A barrow's steel tray needs a support across its two frame rails, near the front of its floor. Take the datum on the floor's underside, midway between two M8 bolts at 100 mm either side. Around each bolt the floor dips 4.5 mm, from a rounded rim about 46 mm across to a flat 19 mm wide, and the bolt has an 8.3 mm square neck. The rails are 30 mm steel tubes that spread and rise toward the rear: their centres lie 139 mm out and 32 mm down at 37 mm ahead of the datum, and 149 mm out and 24 mm down at 37 mm behind it. The rails must not be drilled. This support takes about 1080 N of the load, outdoors. Rail positions scatter by a millimetre or two from welding. The yearly need is 100,000.

The support has to bridge between sloping, spreading tubes without holes in them, so it is welded on. It is a channel of 2.5 mm S355, 76 mm wide and 25 mm deep, from a progressive die.

Each flange has a notch of 15.5 mm radius at either end that sits over the rail. The front and rear pairs differ in depth and position, to follow the rails' slope and spread. The ends run 12 mm past the rails' centres, which leaves metal on both sides for the weld.

Each bolt carries 540 N, 44 mm inside the rail: 24 N m, or about 30 MPa in the channel. Cups 4.5 mm deep take the floor's dips, so that the sheet lies flat on the top. The bolt holes are slots, 9 x 13 mm, long fore and aft to take up the welding scatter.

CAD program (FreeCAD, mm):

```python
"""Front bearer."""

from math import cos, radians, sin, tan
import FreeCAD as App
import Part
from FreeCAD import Vector

SIDES = (1, -1)
M8_HOLE = 9
SLOT_L, SLOT_R = 13, 1  # the slots under the tray's square holes hold the bolts' necks and take up the welding jig's scatter
TYRE_R = 187
TUBE_D, BEND_R = 30, 85
RAIL_SLOPE, RAIL_SPREAD, RAIL_RISE = 6.3, 7.5, 45
NOSE_AT = -128
SHEET = 0.8
FLOOR_Z = 295
DIMPLE_DEPTH = 4.5
FRONT_BOLTS = (100, 310)
BEARER_Z = FLOOR_Z - SHEET
BEARER_T, BEARER_BEND_R = 2.5, 5
CUP_D = 36  # flat of the cups that take the tray's dimples
FRONT_BEARER_H, FRONT_BEARER_HALF = 25, 38
SADDLE_R, SADDLE_PAST = TUBE_D / 2 + 0.5, 12  # notches that sit on the rails and reach so far past their crowns


def rail_x(along):
    """Half the distance between the rails' centres."""
    return BEND_R / cos(radians(RAIL_SPREAD)) + (along - NOSE_AT) * tan(radians(RAIL_SPREAD))


def bearer(section, bolt_x):
    """A bent section with a slotted cup under each bolt. Its origin is on top, between the bolts."""
    bolts = [Vector(side * bolt_x, 0, 0) for side in SIDES]
    cone = Part.makeCone(CUP_D / 2, CUP_D / 2 + DIMPLE_DEPTH, DIMPLE_DEPTH, Vector(0, 0, -DIMPLE_DEPTH))
    cups = [cone.translated(bolt) for bolt in bolts]
    neck = Part.makeBox(M8_HOLE, SLOT_L, 2 * M8_HOLE, Vector(-M8_HOLE / 2, -SLOT_L / 2, -M8_HOLE))
    neck = neck.makeFillet(SLOT_R, [e for e in neck.Edges if e.BoundBox.ZLength > 1])
    necks = [neck.translated(bolt) for bolt in bolts]
    section = section.fuse([cup.translated(Vector(0, 0, -BEARER_T)) for cup in cups])
    return section.cut(cups).cut(necks).removeSplitter()


def rounded_bar(half, height, radius, length):
    """A bar along x, standing on the flanges' lower edges, with its upper long edges rounded."""
    bar = Part.makeBox(length, 2 * half, height, Vector(-length / 2, -half, -FRONT_BEARER_H))
    middle = height / 2 - FRONT_BEARER_H
    edges = [e for e in bar.Edges if e.BoundBox.XLength > 1 and e.CenterOfMass.z > middle]
    return bar.makeFillet(radius, edges)


def channel(half, depth, length):
    outside = rounded_bar(half, depth, BEARER_BEND_R + BEARER_T, length)
    return outside.cut(rounded_bar(half - BEARER_T, depth - BEARER_T, BEARER_BEND_R, length))


def saddle(side):
    """x and z of the rail's centre where it passes the front bearer's front (-1) or rear (1) flange."""
    slope = radians(RAIL_SLOPE)
    y = FRONT_BOLTS[1] + side * (FRONT_BEARER_HALF - BEARER_T / 2)
    above_axle = RAIL_RISE / cos(slope) + y * tan(slope)
    return rail_x(y * cos(slope) + above_axle * sin(slope)), TYRE_R + above_axle - BEARER_Z


def notch(x, z, depth):
    """A round-topped notch, open downwards, that runs from the middle of the bearer along y."""
    left, right = Vector(x - SADDLE_R, 0, z), Vector(x + SADDLE_R, 0, z)
    down = Vector(0, 0, -2 * SADDLE_R)
    arc = Part.Arc(left, Vector(x, 0, z + SADDLE_R), right).toShape()
    sides = Part.makePolygon([right, right + down, left + down, left])
    return Part.Face(Part.Wire([arc] + sides.Edges)).extrude(Vector(0, depth, 0))


front, rear = (saddle(side)[0] + SADDLE_PAST for side in (-1, 1))
half, top = FRONT_BEARER_HALF, FRONT_BEARER_HALF - BEARER_BEND_R - BEARER_T

# its ends follow the spread of the rails
end = [(front, -half), (front, -top), (rear, top), (rear, half)]
points = [Vector(x, y, 0) for x, y in end + [(-x, y) for x, y in reversed(end)]]
outline = Part.Face(Part.makePolygon(points + points[:1])).extrude(Vector(0, 0, -FRONT_BEARER_H))
section = channel(half, FRONT_BEARER_H, 2 * rear).common(outline)
for side in SIDES:
    x, z = saddle(side)
    section = section.cut([notch(x, z, side * half), notch(-x, z, side * half)])

result = bearer(section, FRONT_BOLTS[0])
Part.show(result)
```
